Design the body of the base and shoulder drives of a 10 kg robot arm, 3,000 a year, which carries 330 N m at peak and 500 N m when its brake slips, among splashes at 0 to 50 °C. Measured along the drive's axis from its 150 mm output face, it meets a rubber sealing lip at 9 mm and a 142.7 mm slide ring that ends at 12 mm, and seats a 142 mm gear and bearing stack ending at 55.5 mm (twelve M5 on a 132 mm circle), a 110 mm stator from 63.5 to 88.5 mm, a 37 x 7 mm shaft bearing from 97 mm, a 7.8 mm brake pin at radius 36 mm, 222° round from the side link, and a cooling plate at 119.5 mm that sheds heat into it. The next link bolts on square to the axis, centred at 93 mm and 83 mm out, with a 112 mm pilot and ten M6 on a 126 mm circle (30° pitch, the two places along the drive's axis left out, one bolt 5° off) and an M5 alignment screw from the side; wires pass to it from the rear, where a cap stands on six M3 posts at radius 63 mm and a key must reach in sideways at 134 mm.

The drive and the side link need one stiff, hollow body. I make barrel and port the same 150 mm diameter and let them flow into each other.

Behind the port's opening the wire room widens from 54.5 to 70.5 mm radius, so no steel core could leave it. A gravity die with a sand core can make it, in A356 hardened to T6. Walls are 3.5 mm or more, but for 2 mm between the gear's seat and the port's recess, 2 mm behind the shaft bearing, 1.5 mm under the brake pin and 1 mm between the alignment screw and the port's face; the strength of this open shell at 500 N m, thin spots included, is to be tested.

An inner barrel holds the stator, and wires pass round it. Gear, stator and bearing seats all open toward the output, so they are bored in one chucking and stay in line. Two cast ledges take the cooling plate and its heat.

Lugs on the inner wall carry the cap's posts. The rim slopes 20° and is lowest opposite the port, which lets the key in. Faces and threads are milled, and the outside is powder coated.

The model, in CadQuery:

```python
"""Large housing."""

import math
import cadquery as cq

LEAD_IN = 0.5
BOND = 0.03
RETAINED = 0.011
PRESSED = 0.02
PITCH = {3: 0.5, 4: 0.7, 5: 0.8, 6: 1.0, 8: 1.25}
WALL = 3.5
RIM_SLOPE, RIM_OVER_PORT = 20, 2.5
CROTCH, CHEEK = 2, 0.36  # blend of port and barrel: its radius under the rim, and at the sides as a share of the barrel's
PILOT_LENGTH = 4.5
CORED_UNDER = 1.5
CAST_FILLET = 2
ODD_BOLT = 5  # degrees by which one bolt of each connection stands off its pitch, so that it closes one way round only
ALIGN_SCREW = 5
ALIGN_DEPTH = 3.5
BOSS_D, BOSS_STOCK, SPOT_D, SPOT_DEPTH, LUG_HEIGHT = 9, 1.1, 7, 0.8, 11
REAR_WALL = 4.5
BEARING_WIDTH = 7
BEARING_LIP = 3
LEAD_ANGLE, LEAD_WINDOW = 22, 16  # the motor leads' way out of the barrel
CAP_POCKET_DEPTH = 6
CAP_FLOOR = 2
POST_THREAD = 6
SHORT_LEDGE, LEDGE_WIDTH = (265, 285), 8  # two cast arcs carry the cooling plate
PLATE_DOWEL_ANGLE = SHORT_LEDGE[0]
PLATE_DOWEL = 3
BRAKE_ANGLE = 222
PIN_D = 8
PIN_LENGTH = 9.3
PIN_BOSS = 15
STAR = 2
STAR_SPRING = 2
THRUST_LENGTH = 2.8
CLUTCH_PLATE = 1.2
LINING = 0.5
HUB_FLANGE = 1.2
HUB_TRAVEL = 0.8
DISC_HUB = 2
READER_GAP = 1.3

# Shaft bearings, brake, encoders and board
bearing_d = 37
pin_r = 36
long_ledge = (75, 128)  # from angle to angle, under the transistors
ledge_r = pin_r - 1 + LEDGE_WIDTH / 2
plate_screws = (*long_ledge, SHORT_LEDGE[1])

# z runs from the output face toward the cap, x toward the side port
r = 75
out = 93  # output face to the port's axis
port = 83  # joint axis to the port's face
length = 179  # over the cap, on the axis
crown = 5  # degrees by which the cap's top falls away from the port
crotch = 4  # blend radius on the output side
mouth = 9  # where the housing begins
cap_screw_r = 63
cap_posts = ((35, 20), (90, 35), (145, 50), (215, 50), (270, 35), (325, 20))  # angle, length

# Keyhole connection
bolt = 6
bolt_r = 63
bolt_pitch = 30  # degrees
align = 105  # direction of the alignment screw
pilot_r = 56
port_wall = 10
mouth_r = 71.5

# Gear and main bearing
gear_r = 71
screw = 5
gear_screw_r = 66
gear_screw_length = 35
race = 28  # z where the flange meets the main bearing
step = 55.5  # z where the bearing plate meets the housing

# Motor
stator_r = 55
stack = 25
winding = 7

bolt_angles = [a + ODD_BOLT * (a == 360 - 2 * bolt_pitch) for a in range(0, 360, bolt_pitch) if a % 180]
bolt_thread = port_wall + 2.5 * PITCH[bolt]
gear_thread = race + gear_screw_length - step + 2
ring_end = step + gear_thread + screw + 2
stack_start = step + 1 + winding
stack_end = stack_start + stack
rear = stack_end + winding + 1.5  # inner face of the rear wall
deck = rear + 10
pack_z = rear + BEARING_WIDTH + THRUST_LENGTH  # the clutch's first plate
star_z = pack_z + CLUTCH_PLATE + LINING
spring_z = star_z + STAR + LINING + CLUTCH_PLATE
clutch_z = spring_z + STAR_SPRING  # where the hub bears on the wave spring
disc_z = clutch_z + HUB_FLANGE + HUB_TRAVEL  # the shaft's shoulder under the code disc
shaft_end = disc_z + DISC_HUB  # level with the code track
cooler_z = shaft_end + READER_GAP  # level with the reader's face
pilot_depth = PILOT_LENGTH + screw + 0.5  # takes the heads of the spline's screws
rim_z = out + r + RIM_OVER_PORT - r * math.tan(math.radians(RIM_SLOPE))  # on the axis
GEAR_SCREWS = 12  # on the gear's own bolt circle
FLIP = cq.Location((0, 0, 0), (1, 0, 0), 180)


def polar(radius, angle, z=0):
    return (radius * math.cos(math.radians(angle)), radius * math.sin(math.radians(angle)), z)


def around(radius, angles, z=0):
    return [cq.Location(polar(radius, a, z), (0, 0, 1), a) for a in angles]


def evenly(count, start=0):
    return [start + 360 * k / count for k in range(count)]


def section(profile):
    """A half section, from (radius, z) corners."""
    return cq.Workplane("XZ").polyline(profile).close()


def turned(profile):
    return section(profile).revolve(360, (0, 0, 0), (0, 1, 0))


def upright(radius, low, high):
    """A cylinder on the joint's axis, with its seam away from the port."""
    plane = cq.Plane((0, 0, low), (-1, 0, 0), (0, 0, 1))
    return cq.Workplane(plane).circle(radius).extrude(high - low)


def drill(body, places, d, depth):
    """Holes that run along -z of each place."""
    holes = cq.Workplane().pushPoints(places).cylinder(
        depth, d / 2, cq.Vector(0, 0, -1), centered=(True, True, False)
    )
    return body.cut(holes)


def tap_drill_depth(d, depth):
    return depth + 2 * PITCH[d]


def tap(body, places, d, depth):
    body = drill(body, places, d, depth)
    return drill(body, places, d - PITCH[d], tap_drill_depth(d, depth))


def arc_slot(plane, radius, start, end, width):
    inner, outer, middle = radius - width / 2, radius + width / 2, (start + end) / 2
    return (
        plane.moveTo(*polar(outer, start)[:2])
        .threePointArc(polar(outer, middle)[:2], polar(outer, end)[:2])
        .tangentArcPoint(polar(inner, end)[:2], relative=False)
        .threePointArc(polar(inner, middle)[:2], polar(inner, start)[:2])
        .tangentArcPoint(polar(outer, start)[:2], relative=False)
        .close()
    )


def ledges(depth):
    """The cooling plate's ledges, down from their tops as cast. They lead the drive's heat into the housing."""
    sketch = cq.Workplane(origin=(0, 0, cooler_z + BOSS_STOCK))
    for start, end in (long_ledge, SHORT_LEDGE):
        sketch = arc_slot(sketch, ledge_r, start, end, LEDGE_WIDTH)
    return sketch.extrude(-depth)


def tee():
    """The outside of a housing: barrel and port of one diameter that flow into each other, under a sloping rim."""
    cheek = CHEEK * r

    def blend(side, w, a, b):
        radius = cheek + ((CROTCH if side > 0 else crotch) - cheek) * w / r
        return (w + radius * a, out + side * (w + radius * b))

    def blend_loft(side, steps=12):
        """Half ellipses that lead from the barrel to the port."""
        wires = []
        for k in range(steps + 1):
            turn = math.pi / 2 * k / steps
            a, b = 1 - math.cos(turn), 1 - math.sin(turn)
            x0, z0 = blend(side, 0, a, b)
            x1, z1 = blend(side, r, a, b)
            centre, across = cq.Vector(x0, 0, z0), cq.Vector(0, r, 0)
            reach = cq.Vector(x1, 0, z1) - centre
            normal = reach.cross(across)
            arcs = [
                cq.Edge.makeEllipse(reach.Length, r, centre, normal, reach, start, start + 90)
                for start in (-90, 0)
            ]
            wires.append(cq.Wire.assembleEdges([*arcs, cq.Edge.makeLine(centre + across, centre - across)]))
        return cq.Workplane(obj=cq.Solid.makeLoft(wires))

    notch = [blend(side, w, 0, 1) for side, w in ((-1, 0), (-1, 2 * r), (1, 2 * r), (1, 0))]
    barrel = upright(r, mouth, mouth + length).cut(section(notch).extrude(r + 1, both=True))

    mitre = [blend(side, w, 1, 0) for side, w in ((1, 0), (-1, 2 * r), (1, 2 * r))]
    branch = (
        cq.Workplane(cq.Plane((0, 0, out), (0, 0, -1), (1, 0, 0)))
        .circle(r)
        .extrude(port)
        .intersect(section(mitre).extrude(r + 1, both=True))
    )

    lofts = [blend_loft(side) for side in (-1, 1)]
    blends = [face for loft in lofts for face in loft.faces().vals() if abs(face.Center().y) > 1]
    cheeks = []
    for y, end in ((-r, "<Y"), (r, ">Y")):
        arcs = [loft.edges(end).val() for loft in lofts]
        line = cq.Edge.makeLine(cq.Vector(0, y, out + cheek), cq.Vector(0, y, out - cheek))
        cheeks.append(cq.Face.makeFromWires(cq.Wire.assembleEdges([*arcs, line])))

    skin = [
        *barrel.faces("%CYLINDER").vals(),
        *barrel.faces("|Z").vals(),
        *branch.faces("%CYLINDER").vals(),
        *branch.faces("|X").vals(),
        *cheeks,
        *blends,
    ]
    body = cq.Solid.makeSolid(cq.Shell.makeShell(skin))
    over_rim = (
        cq.Workplane()
        .rect(4 * r, 4 * r)
        .extrude(2 * r)
        .rotate((0, 0, 0), (0, 1, 0), -RIM_SLOPE)
        .translate((0, 0, rim_z))
    )
    return cq.Workplane(obj=body).cut(over_rim)


def cap_seats():
    """Where the cap lies on its posts."""
    rise = lambda angle: round(polar(cap_screw_r, angle)[0] * math.tan(math.radians(crown)))
    return [around(cap_screw_r, [a], length + rise(a) - CAP_POCKET_DEPTH - CAP_FLOOR)[0] for a, _ in cap_posts]


lug_places = [seat * cq.Location((0, 0, -post)) for seat, (_, post) in zip(cap_seats(), cap_posts)]

# The top of the brake pin's boss, as cast
brake_boss = around(pin_r, [BRAKE_ANGLE], deck + SPOT_DEPTH + BOSS_STOCK)


def leave_lugs(room):
    """Lugs on the inner wall carry the cap's posts."""
    reach = r - cap_screw_r + BOSS_D / 2
    lug = (
        cq.Workplane(origin=((reach - BOSS_D / 2) / 2, 0, SPOT_DEPTH))
        .slot2D(reach + BOSS_D / 2, BOSS_D)
        .extrude(-LUG_HEIGHT)
        .val()
    )
    for place in lug_places:
        room = room.cut(cq.Workplane(obj=lug.moved(place)))
    return room


def housing_room(past=1):
    """The cored room round the motor's barrel, open to the rim and the port."""
    reach = port - port_wall - r / 4
    room = cq.Workplane("YZ", origin=(r / 4, 0, out)).circle(r - WALL - 1).extrude(reach)
    room = room.cut(
        cq.Workplane("YZ", origin=(r / 4, 0, out - 0.55 * r - r / 2)).rect(2 * r, r).extrude(reach)
    )
    room = room.cut(upright(r - 0.5, 0, ring_end))
    room = room.union(
        cq.Workplane("YZ", origin=(port - port_wall, 0, out)).circle(pilot_r - CORED_UNDER).extrude(port_wall + past)
    )
    well = upright(r - WALL, ring_end, length + past).faces("<Z").edges().fillet(CAST_FILLET)
    room = room.union(well)

    # The motor's barrel, with a founder's fillet at its corners
    barrel, back, boss = stator_r + WALL, rear + REAR_WALL, bearing_d / 2 + WALL
    motor = (
        cq.Workplane("XZ")
        .moveTo(0, ring_end - 1)
        .lineTo(barrel + 3, ring_end)
        .lineTo(barrel + CAST_FILLET, ring_end)
        .tangentArcPoint((-CAST_FILLET, CAST_FILLET))
        .lineTo(barrel, back - CAST_FILLET)
        .tangentArcPoint((-CAST_FILLET, CAST_FILLET))
        .lineTo(boss + CAST_FILLET, back)
        .tangentArcPoint((-CAST_FILLET, CAST_FILLET))
        .lineTo(boss, deck - 1)
        .lineTo(0, deck - 1)
        .close()
        .revolve(360, (0, 0, 0), (0, 1, 0))
    )
    room = room.cut(motor)
    room = drill(room, brake_boss, PIN_BOSS, deck - rear)
    room = room.cut(ledges(cooler_z - rear))
    window = (
        cq.Workplane()
        .pushPoints(around(stator_r, [LEAD_ANGLE], stack_end + 1))
        .box(LEAD_WINDOW, LEAD_WINDOW, deck - stack_end, centered=(True, True, False))
    )
    return leave_lugs(room.union(window))


def housing_bore():
    """Seats of slide ring, gear, stator and rear bearing, all open toward the output."""
    seat, c = bearing_d / 2 + RETAINED, LEAD_IN
    stator, floor = stator_r + BOND, rear + BEARING_WIDTH
    return [(mouth_r + c, mouth), (mouth_r, mouth + c), (mouth_r, race + 3), (gear_r, race + 5), (gear_r, step),
            (stator + c, step), (stator, step + c), (stator, stack_end), (stator_r - 1, stack_end), (stator_r - 1, rear),
            (seat + c, rear), (seat, rear + c), (seat, floor), (seat - BEARING_LIP, floor), (seat - BEARING_LIP, deck)]


def bolt_seat(body, face):
    """The tapped side of a connection: a centring recess and the threads."""
    recess = [(0, 0), (pilot_r + LEAD_IN, 0), (pilot_r, -LEAD_IN), (pilot_r, -pilot_depth), (0, -pilot_depth)]
    body = body.cut(cq.Workplane(obj=turned(recess).val().moved(face)))
    body = tap(body, [face * p for p in around(bolt_r, bolt_angles)], bolt, bolt_thread)
    # On the alignment screw's axis, with z outward
    align_place = around(r, [align], -ALIGN_DEPTH)[0] * cq.Location((0, 0, 0), (0, 1, 0), 90)
    return drill(body, [face * align_place], ALIGN_SCREW, r - pilot_r + 1)


port_face = cq.Location(cq.Plane((port, 0, out), (0, 0, 1), (1, 0, 0)))

part = tee().cut(housing_room())
part = part.cut(turned([(0, mouth), *housing_bore(), (0, deck)]))
part = tap(part, [p * FLIP for p in around(gear_screw_r, evenly(GEAR_SCREWS, 15), step)], screw, gear_thread)
part = bolt_seat(part, port_face)
part = drill(part, brake_boss, PIN_BOSS + 1, BOSS_STOCK)
part = part.cut(ledges(BOSS_STOCK))
part = tap(part, around(ledge_r, plate_screws, cooler_z), 3, POST_THREAD)
part = drill(part, around(ledge_r, [PLATE_DOWEL_ANGLE], cooler_z), PLATE_DOWEL - PRESSED, POST_THREAD)
part = drill(part, [p * cq.Location((0, 0, SPOT_DEPTH)) for p in lug_places], SPOT_D, SPOT_DEPTH)
part = tap(part, lug_places, 3, POST_THREAD)
part = drill(part, around(pin_r, [BRAKE_ANGLE], deck + SPOT_DEPTH), PIN_D, PIN_LENGTH)

result = part
```
